- What it does: shields the rail and belt of an upright slide from glue, while the moving head reaches round it.
- Datum: the slide's centre line; depths are forward from the rail seat, heights from the middle of the stroke (mm).
- It rests on two end caps, whose faces lie at heights -132 and 127. Their fronts are arcs of 160 radius with the crown at depth 39.
- Each cap has two M3 threads, 5 degrees either side of centre and pointing at the arc's axis, at heights -129 and 124.
- The moving saddle's web passes behind at depth 33, its cheeks 41 either side of centre, and a flat plate in front at depth 43.
- A 50 N push by hand must not make it rub.
- Quantity: 300 a year.

Only 10 mm lies between web and front plate, and the cover has no support between its ends. Bending it into an arch gives stiffness without thickness.

The shell is 2 mm thick and 66 mm wide, on the caps' 160 mm radius. Its rise of about 3.4 mm lifts the section from 44 mm4 when flat to about 180 mm4. A push of 50 N at the middle moves it 50 x 253³ / (48 x 69,000 x 180) = 1.4 mm. The edges are the closest places, 2.6 mm from the web.

A push on an edge near the middle also twists the open section, by 50 x 33 x 253 / (4 x 26,000 x 177) = 0.0227 rad. Over 33 mm that is 0.7 mm more, 2.1 mm in all, so the edge stays about 0.5 mm clear of the web. A cover 76 mm wide would be stiffer, but its edges would stand only 1.4 mm from the web and move 1.6 mm.

The crown is 2 mm behind the front plate, and low button heads still leave about 0.8 mm. Each cheek has 8 mm. The rail and the belt's pulleys lie within 26 mm of the centre line, so the cover reaches 7 mm past them.

The arch is extruded in 6063-T6, sawn to 261 mm so that it covers both caps and stands 1 mm past each, drilled with four radial holes and powder coated.

The model, in CadQuery:

```python
"""Z cover, drawn lying down: X is the height, Y runs across and Z is the depth, all from the brief's datum."""

import math
import cadquery as cq

PLATE = 2
Z_ENDS = (-124, 119)
Z_CAP_T = 8
Z_COVER_W, Z_ARCH, Z_CROWN, Z_COVER_SCREW_ANGLE, Z_COVER_SCREW_IN = 66, 160, 39, 5, 5  # a wider cover's edges could be pushed on to the web
CLEARANCE = {3: 3.4, 4: 4.5, 5: 5.5, 6: 6.6}

Z_ARCH_W = Z_CROWN - Z_ARCH
Z_COVER_ENDS = (Z_ENDS[0] - Z_CAP_T - 1, Z_ENDS[1] + Z_CAP_T + 1)
Z_COVER_SCREW_U = (Z_ENDS[0] - Z_COVER_SCREW_IN, Z_ENDS[1] + Z_COVER_SCREW_IN)


def z_cover_section():
    half = Z_COVER_W / 2
    outer = Z_ARCH_W + math.sqrt((Z_ARCH + PLATE) ** 2 - half**2)
    inner = Z_ARCH_W + math.sqrt(Z_ARCH**2 - half**2)
    return (
        cq.Workplane("YZ", origin=(Z_COVER_ENDS[0], 0, 0))
        .moveTo(-half, inner)
        .threePointArc((0, Z_CROWN), (half, inner))
        .lineTo(half, outer)
        .threePointArc((0, Z_CROWN + PLATE), (-half, outer))
        .close()
    )


def make_z_cover():
    cover = z_cover_section().extrude(Z_COVER_ENDS[1] - Z_COVER_ENDS[0]).edges("|X").fillet(0.5)
    for angle in (-Z_COVER_SCREW_ANGLE, Z_COVER_SCREW_ANGLE):
        v, w = -math.sin(math.radians(angle)), math.cos(math.radians(angle))
        origin = (0, v * (Z_ARCH + PLATE), w * (Z_ARCH + PLATE) + Z_ARCH_W)
        drills = (
            cq.Workplane(cq.Plane(origin=origin, xDir=(1, 0, 0), normal=(0, -v, -w)))
            .pushPoints([(u, 0) for u in Z_COVER_SCREW_U])
            .circle(CLEARANCE[3] / 2)
            .extrude(PLATE + 0.1)
        )
        cover = cover.cut(drills)
    return cover


result = make_z_cover()
```
